Please house the lower half of an outdoor instrument against rain and knocks, −10 to +40 °C. Heights are from the underside; the axis is x = y = 0, front −y.

- Frame: legs end at height 36, radius 60, at 30°, 150°, 270°; M3 from below, with a nylon sealing washer, 6 across and 0.5 thick, under each head. Its O-ring needs a 179.3 bore at 85.
- A turning cover, 185 across, starts at 89.2; leave 1.5.
- Keypad, front: 82 wide, 1.1 thick, heights 35 (sagging to 32) to 67.8. Its face is at y −77.1 at height 48, the top leaning out 3°. Keys: x −25.3, −7.2 (12.5 across, height 47.8), 23.8 (15, height 47.5), pressed inward. Lamps: 2.6, height 60.3, x −25.3, −7.2, 8.6, 23.8.
- Battery box, rear: 75.4 × 45.4, centre height 53.2; flange at y 82.6, M3 at x ±45.2, heights 33.2 and 73.2; 2 mm foam, squeezed to 1.4.
- Below: a triangular rubber bead, 46 to its sides, 76.6 to its cut corners (one at the rear), 3 thick, height 21.5; squeeze it a quarter.

3,000 yearly.

One moulding can form the wall, both openings and the seal faces, and 3,000 a year pays for its tool. PC-ABS stays tough at −10 °C.

The wall is 2.5 mm. It is moulded open end up, with a slide at the front for the keypad's recess and one at the rear for the battery opening. A cone inside the rim leads the O-ring into its bore.

The keypad lies in a recess 1.2 mm deep, so it ends 0.1 mm under the wall's face; the holes behind it are about 1.2 mm larger than the keys. At the rear, a collar stands at y 81.2, which squeezes the foam to 1.4 mm. Four bosses beside it take the threaded inserts in blind holes, so these screws open no way for water.

Underneath, a triangular skirt with a 2 mm wall passes the bead at about 45.3 mm and presses it by a quarter. Three hollow bosses meet the frame's legs; their screw holes go right through, and the sealing washers close them. A small notch in the front of the rim drains the seam, and fluted flats at the sides give a grip.

The part in build123d (millimetres):

```python
"""Base shell."""

import functools
import math
from build123d import *

RING_R = 92.5
SEAM_Z = 87.7
DRAFT = 1.5
BLOCK_IN, BLOCK_CORNER, BLOCK_Z, BLOCK_WALL = 47, 77.6, 13.5, 2
SHELL_WALL, SHELL_LOW_R, SHELL_LOW_Z, SHELL_FLOOR_R, SHELL_FLOOR_Z = 2.5, 89.7, 28.8, 66, 23.2
KEY_FLAT, KEY_Z, KEY_LEAN, KEY_BROW_Z = 77.2, 48, 3, 69.5  # the flat that carries the keypad
GRIP_ANGLE, GRIP_FLAT, GRIP_TOP = 21, 81.2, 66  # a fluted flat on each side
GRIP_FLUTES = (-22, -8, 6, 20)
PAD_W, PAD_TOP, PAD_LOW, PAD_SAG, PAD_T = 82, 67.8, 35, 3, 1.2
KEYS = ((-25.3, 47.8, 12.5), (-7.2, 47.8, 12.5), (23.8, 47.5, 15))  # levelling, plummet, power: x, z, diameter
LAMPS_X = (-25.3, -7.2, 8.6, 23.8)
LAMP_Z = 60.3
SLIDE_LINE = 40  # the front slides leave a line this many degrees to each side
SILL_W, SILL_Z, SILL_R, RIM_NOTCH = 116, 27.8, 290, (3.5, 0.5)  # the notch, at the front of the rim, drains the seam
BAY_FLAT, BAY_Z, BAY_W, BAY_H, BAY_BROW_Z = 78.6, 53.2, 75.4, 45.4, 78.9  # the battery bay at the rear
BAY_PLAY = 0.75
BAY_COLLAR = 4
BAY_SEAL_Y = 81.2
BAY_FLANGE_Y = 82.6
BAY_SCREWS = [(s * 45.2, BAY_Z + z) for s in (-1, 1) for z in (-20, 20)]
LEG_ANGLES, SHELL_LEG_R, SHELL_BOSS_Z = (30, 150, 270), 60, 36
SHELL_LEAD = (90.5, 20)
CUT = Mode.SUBTRACT
X, Y, Z = Vector(1, 0, 0), Vector(0, 1, 0), Vector(0, 0, 1)


def tan(degrees):
    return math.tan(math.radians(degrees))


def polar(r, degrees):
    return r * math.cos(math.radians(degrees)), r * math.sin(math.radians(degrees))


def ring(r, angles):
    return [polar(r, a) for a in angles]


def outline(points, plane=Plane.XY):
    """A flat face through (u, v) or (u, v, corner radius)."""
    at, marks = [Vector(p[0], p[1]) for p in points], []
    for k, p in enumerate(points):
        if len(p) < 3 or not p[2]:
            marks.append([at[k]])
            continue
        a, b = (at[k - 1] - at[k]).normalized(), (at[(k + 1) % len(at)] - at[k]).normalized()
        half = math.acos(a.dot(b)) / 2
        marks.append([at[k] + a * (p[2] / math.tan(half)), at[k] + (a + b).normalized() * (p[2] / math.sin(half) - p[2]), at[k] + b * (p[2] / math.tan(half))])
    edges = []
    for here, there in zip(marks, marks[1:] + marks[:1]):
        edges += [Edge.make_three_point_arc(*here)] if len(here) == 3 else []
        edges.append(Edge.make_line(here[-1], there[0]))
    return plane * Face(Wire(edges))


def box(w, h, r=0, u=0, v=0):
    return [(u - w / 2, v - h / 2, r), (u + w / 2, v - h / 2, r), (u + w / 2, v + h / 2, r), (u - w / 2, v + h / 2, r)]


def both_sides(half):
    """An outline from its right half."""
    return [*half, *[(-p[0], *p[1:]) for p in half[::-1] if abs(p[0]) > 1e-9]]


def inset(points, by):
    """An anticlockwise outline, moved inward."""
    out = []
    for k, p in enumerate(points):
        a, b, c = (Vector(q[0], q[1]) for q in (points[k - 1], p, points[(k + 1) % len(points)]))
        m, n = Z.cross((b - a).normalized()), Z.cross((c - b).normalized())
        q, r = b + (m + n) * (by / (1 + m.dot(n))), p[2] if len(p) > 2 else 0
        out.append((q.X, q.Y, r and max(r - by * math.copysign(1, m.cross(n).Z), 0.3)))
    return out


def level(z):
    return Plane.XY.offset(z)


def upright(y):
    """The plane across y, with x and z as its axes."""
    return Plane.XZ.offset(-y)


def blend(*faces):
    return Solid.make_loft([f.outer_wire() for f in faces], ruled=True)


def prism(points, plane, length, draft=0):
    """An outline drawn out from its plane, narrowing by the draft."""
    if not draft:
        return Solid.extrude(outline(points, plane), plane.z_dir * length)
    return blend(outline(points, plane), outline(inset(points, abs(length) * tan(draft)), plane.offset(length)))


def across(points, half=150):
    """A side view (y, z), drawn out along x."""
    return prism(points, Plane.YZ.offset(-half), 2 * half)


def rod(at, along, d, length, draft=0):
    plane = Plane(Vector(at), z_dir=Vector(along))
    return Solid.make_cone(d / 2, d / 2 - length * tan(draft), length, plane) if draft else Solid.make_cylinder(d / 2, length, plane)


def spun(profile, at=(0, 0, 0), along=Z):
    """A half section (r, z), revolved."""
    body = Solid.revolve(outline(profile, Plane.XZ), 360, Axis.Z)
    return body if tuple(at) == (0, 0, 0) and along is Z else Plane(Vector(at), z_dir=Vector(along)) * body


def triangle(side, corner, r=3):
    """A triangle with one corner to the rear and all corners cut."""
    half = (2 * side - corner) * tan(30)
    return [(*tuple(Vector(corner, s * half).rotate(Axis.Z, a))[:2], r) for a in (-30, 90, 210) for s in (-1, 1)]


KEY_PLANE = Plane((0, -KEY_FLAT, KEY_Z), X, (0, -1, -tan(KEY_LEAN)))


def edges_of(part, test):
    """The edges between two faces whose normals pass the test, taken either way round."""
    found, faces = [], part.faces()
    for edge in part.edges():
        beside = [f for f in faces if any(edge.is_same(e) for e in f.edges())]
        if len(beside) == 2:
            p = edge @ 0.5
            a, b = (f.normal_at(p) for f in beside)
            if a.dot(b) < 0.985 and (test(p, a, b) or test(p, b, a)):
                found.append(edge)
    return found


@functools.cache
def base_body(t=0):
    top = SEAM_Z + 5 * bool(t)
    with BuildPart() as body:
        add(spun([(0, SHELL_FLOOR_Z + t), (SHELL_FLOOR_R, SHELL_FLOOR_Z + t, 40), (SHELL_LOW_R - t, SHELL_LOW_Z + 0.8 * t, 6 - t), (RING_R - t, top), (0, top)]).rotate(Axis.Z, 90))
        lean = tan(KEY_LEAN)
        add(across([(-KEY_FLAT + t + (KEY_Z - 10) * lean, 10), (-KEY_FLAT + t - (KEY_BROW_Z + t - KEY_Z) * lean, KEY_BROW_Z + t, 2 + t), (-100, KEY_BROW_Z + 3.5 + t), (-100, 10)]), mode=CUT)
        add(across([(BAY_FLAT - t - (BAY_Z - 10) * tan(1), 10), (BAY_FLAT - t + (BAY_BROW_Z + t - BAY_Z) * tan(1), BAY_BROW_Z + t, 1 + t), (100, BAY_BROW_Z + 1 + t), (100, 10)]), mode=CUT)
        scoop = across([(GRIP_FLAT - t - 2.4, 10), (GRIP_FLAT - t + 0.5, GRIP_TOP + t / 2, 4 + t), (GRIP_FLAT - t + 16.5, GRIP_TOP + 13 + t / 2), (110, 10)], 60)
        add([scoop.rotate(Axis.Z, s * (90 - GRIP_ANGLE)) for s in (-1, 1)], mode=CUT)
        if not t:
            fillet(edges_of(body.part, lambda p, a, b: p.Y < -60 and p.Z < SEAM_Z - 5), 2.5)
            fillet(edges_of(body.part, lambda p, a, b: abs(p.X) > 55 and -10 < p.Y < 62 and p.Z < SEAM_Z - 5), 2)
    return body.part


def pad_face(by, depth):
    """The keypad's outline, with its sagging lower edge."""
    half = [(0, PAD_LOW - PAD_SAG - 1.4 - KEY_Z, 250), (PAD_W / 2, PAD_LOW - KEY_Z, 4), (PAD_W / 2, PAD_TOP - KEY_Z, 4)]
    return outline(inset(both_sides(half), by), KEY_PLANE.offset(-depth))


def block_body(t):
    return prism(triangle(BLOCK_IN - t, BLOCK_CORNER - t, 4 - t), level(BLOCK_Z - t), 14 + 5 * t, -DRAFT)


def slide_lines(low, high):
    """A hairline on each side, between two points (radius, z) of the wall."""
    strip = [(low[0] - 0.25, low[1]), (low[0] + 1, low[1]), (high[0] + 1, high[1]), (high[0] - 0.25, high[1])]
    return [prism(strip, upright(0.2), 0.4).rotate(Axis.Z, s * SLIDE_LINE - 90) for s in (-1, 1)]


def slide_sill():
    """The front slide's lower edge leaves a hairline under the keypad."""
    with BuildPart() as line:
        add(spun(box(0.4, 32, u=SILL_R, v=16), (0, -60, SILL_Z + SILL_R), -Y))
        add(prism(box(SILL_W, 20, v=SILL_Z), upright(-59), 35), mode=Mode.INTERSECT)
        add(base_body().moved(Location((0, 0.25, 0.05))), mode=CUT)
    return line.part


def round_bay(gap, z=BAY_Z):
    return box(BAY_W + 2 * gap, BAY_H + 2 * gap, 3 + gap, v=z)


def lead_in(size, z, way):
    radius, angle = size
    return rod((0, 0, z), way, 2 * radius, 5, angle).rotate(Axis.Z, 90)


with BuildPart() as shell:
    add([base_body(), block_body(0), prism(round_bay(BAY_COLLAR), upright(BAY_SEAL_Y), 14, -1)])
    add([rod((x, BAY_FLANGE_Y, z), -Y, 8, 11, -1) for x, z in BAY_SCREWS])
    add([base_body(SHELL_WALL), block_body(BLOCK_WALL), lead_in(SHELL_LEAD, SEAM_Z, -Z)], mode=CUT)
    for s in (-1, 1):
        side = Plane(Vector(*polar(GRIP_FLAT - 2.4, 90 - s * (90 - GRIP_ANGLE)), 10), (0, 0, 1), Vector(*polar(1, 90 - s * (90 - GRIP_ANGLE)), -2.9 / (GRIP_TOP - 10)))
        add([prism(box(50, 8, 1, 23, v), side.offset(0.5), -1.4, 25) for v in [s * v for v in GRIP_FLUTES]], mode=CUT)
    add([blend(pad_face(-0.2, -0.5), pad_face(0, PAD_T)), *slide_lines((SHELL_LOW_R, SHELL_LOW_Z), (RING_R + 0.05, SEAM_Z + 1))], mode=CUT)
    add([rod((x, -82, z), Y, d + 1.4, 10, 1) for x, z, d in KEYS], mode=CUT)
    add([rod((x, -82, LAMP_Z), Y, 3.4, 10, 1) for x in LAMPS_X], mode=CUT)
    add(prism(round_bay(BAY_PLAY + 0.1), upright(BAY_SEAL_Y), 12, 0.7), mode=CUT)
    add([rod((x, BAY_FLANGE_Y, z), -Y, 4, 4.7) for x, z in BAY_SCREWS], mode=CUT)  # blind, for the inserts
    add([prism(box(RIM_NOTCH[0], 8, v=-RING_R), level(SEAM_Z - RIM_NOTCH[1]), 2, -10), slide_sill()], mode=CUT)
    for at in ring(SHELL_LEG_R, LEG_ANGLES):
        add(rod((*at, SHELL_BOSS_Z), -Z, 10.6, SHELL_BOSS_Z - SHELL_FLOOR_Z - 1.5, -DRAFT))
        add([rod((*at, SHELL_BOSS_Z - SHELL_WALL), -Z, 7, 12, -DRAFT), rod((*at, SHELL_BOSS_Z), -Z, 3.4, 3)], mode=CUT)

result = shell.part
```
